Eight upright pine boards, 88 x 12 mm at 113 mm pitch and 1500 mm long, clad each wide door of an outdoor substation, and a rail must hold their ends at top and bottom. The boards' backs have to stay 8.5 mm off the door's steel skin so that they can dry, and they must be free to swell. Boards and rails are laid up on the bench and go onto the door as one, so only the 25 mm gaps between boards give access from the front. The lower rail carries all eight boards, about 62 N; the same part, turned over, serves at the top, which makes 2400 a year.

I want no screws through the wood, so the rail is a pocket. From the door outward it has a flat flange, a 45° slope, a front face 27 mm high, and a leg back to the skin that closes the end.

Eight slots in the slope let the boards in. Each is 92 mm wide, 4 mm more than a board. Its inner end stops 13 mm behind the front face, and that alone holds the 12 mm board off the steel. The slots are cut square to the sheet, so the laser makes them in the flat blank before folding.

The play leaves the boards free to swell. Flat-sawn pine grows by some 0.36% of its width for each per cent of moisture, so from 12 to 18% a board gains 88 x 0.0036 x 6 = 1.9 mm, and a slot of 89 mm would have only 1 mm to spare. In thickness it gains 0.14 mm or more. Of 0.2 mm of play there, two coats of 0.08 mm would leave only 0.04; of the 1 mm that the slot gives, they leave 0.84. The rail is 23 mm deep, which keeps the backs 23 - 1.5 - 13 = 8.5 mm off the steel.

The boards also pass through a middle rail, which would pinch them if its slots were tighter. I ask its designer for the same slots and the same 23 mm depth. The cap that ends a board below the lock needs both too, and the hood above the lock needs the depth.

Two 4.1 mm rivet holes lie 339 mm either side of the middle. That is halfway between the last two boards at each end, where a rivet tool can reach.

The rail is 909 mm long and symmetrical, so it works either way up. It is 1.5 mm DC01, powder-coated after folding. The load is small: 62 N is 31 N a rivet.

The lower rail needs drains. Rain runs down the boards into the pocket, and without holes their end grain would stand in water on a level leg that sheds it only at the rail's ends and through the crack along the skin. So the leg has seven 8 mm holes, one in the middle of each gap between boards, 11 mm from the skin. At the top they lie over the gaps and not over the boards' ends.

The part in build123d (millimetres):

```python
"""Wide end rail."""

from build123d import *

THIN = 1.5
RIVET_HOLE = 4.1
WIDE_OPENING = 1060
END_OPENING = 865
SLAT_W = 88
SLAT_T = 12
SLAT_PITCH = 113
SLAT_COUNT = {WIDE_OPENING: 8, END_OPENING: 7}
RAIL_H = 23
RAIL_FACE = 27
RAIL_MARGIN = 15
RAIL_RIVET = 41
SLOT_PLAY = (4, 1)  # in a board's width and thickness, for swelling and paint
DRAIN_D, DRAIN_IN = 8, 11  # from the skin
CUT = Mode.SUBTRACT
CENTRE = [(0, 0)]
WAY = {"X": Vector(1, 0, 0), "Y": Vector(0, 1, 0), "Z": Vector(0, 0, 1)}


def row(count, pitch, middle=0):
    return [middle + (k - (count - 1) / 2) * pitch for k in range(count)]


def grid(us, vs):
    return [(u, v) for u in us for v in vs]


def across(axis, at):
    return {"X": Plane.YZ.offset(at), "Y": Plane.XZ.offset(-at), "Z": Plane.XY.offset(at)}[axis]


def pad(sketch, axis, start, end, mode=Mode.ADD):
    """Extrudes a sketch along an axis."""
    extrude(across(axis, min(start, end)) * sketch, amount=abs(end - start), dir=WAY[axis], mode=mode)


def wide(size, middle=0):
    return middle - size / 2, middle + size / 2


def circles(d, places=CENTRE):
    with BuildSketch() as sketch:
        with Locations(*places):
            Circle(d / 2)
    return sketch.sketch


def outline(corners):
    """A polygon; a third number rounds that corner."""
    if sum(a[0] * b[1] - a[1] * b[0] for a, b in zip(corners, corners[1:] + corners[:1])) < 0:
        corners = corners[::-1]
    with BuildSketch() as sketch:
        Polygon(*(c[:2] for c in corners), align=None)
        for u, v, r in (c for c in corners if len(c) == 3):
            fillet(sketch.vertices().sort_by_distance((u, v, 0))[0], r)
    return sketch.sketch


def folded(line, t, r=None):
    """The section of a bent sheet: line runs along one face, the metal lies to its left, r is the inside radius."""
    r = r or t
    ways = [(Vector(b) - Vector(a)).normalized() for a, b in zip(line, line[1:])]
    face, back = [], []
    for point, a, b in zip(line, ways[:1] + ways, ways + ways[-1:]):
        other = Vector(point) + Vector(-a.Y - b.Y, a.X + b.X) * (t / (1 + a.dot(b)))
        turn = a.cross(b).Z
        radii = ((), ()) if abs(turn) < 1e-6 else ((r + t,), (r,)) if turn > 0 else ((r,), (r + t,))
        face.append((*point, *radii[0]))
        back.append((other.X, other.Y, *radii[1]))
    return outline(face + back[::-1])


def holes(d, axis, start, end, places=CENTRE):
    pad(circles(d, places), axis, start, end, CUT)


RAIL_SLOPE = RAIL_H - THIN


def rail_length(count):
    return (count - 1) * SLAT_PITCH + SLAT_W + 2 * RAIL_MARGIN


def rail_rivets(count):
    return row(2, (count - 2) * SLAT_PITCH if count > 1 else SLAT_W + RAIL_MARGIN + 1)


def slat_slots(count, edge, way):
    """Slots from the face's edge down the slope, cut square to the sheet."""
    w, down = SLAT_W + SLOT_PLAY[0], THIN + SLAT_T + SLOT_PLAY[1]
    corners = [(-1, -2), (-1, down + 2), (down - 2, down + 2), (down + 2, down - 2), (down + 2, -2)]
    slot = outline([(y - RAIL_H, edge + way * z) for y, z in corners])
    extrude([(across("X", u - w / 2) * slot).face() for u in row(count, SLAT_PITCH)], amount=w, dir=WAY["X"], mode=CUT)


WIDE_SLATS = SLAT_COUNT[WIDE_OPENING]
count = WIDE_SLATS
face = RAIL_FACE

with BuildPart() as rail:
    pad(folded([(-THIN, face + RAIL_RIVET + 10), (-THIN, face + RAIL_SLOPE), (-RAIL_H, face), (-RAIL_H, 0), (0, 0)], THIN), "X", *wide(rail_length(count)))
    slat_slots(count, face, 1)
    holes(RIVET_HOLE, "Y", -THIN, 0, grid(rail_rivets(count), [face + RAIL_RIVET]))
    holes(DRAIN_D, "Z", 0, THIN, grid(row(count - 1, SLAT_PITCH), [-DRAIN_IN]))  # drains, between the boards

result = rail.part
```
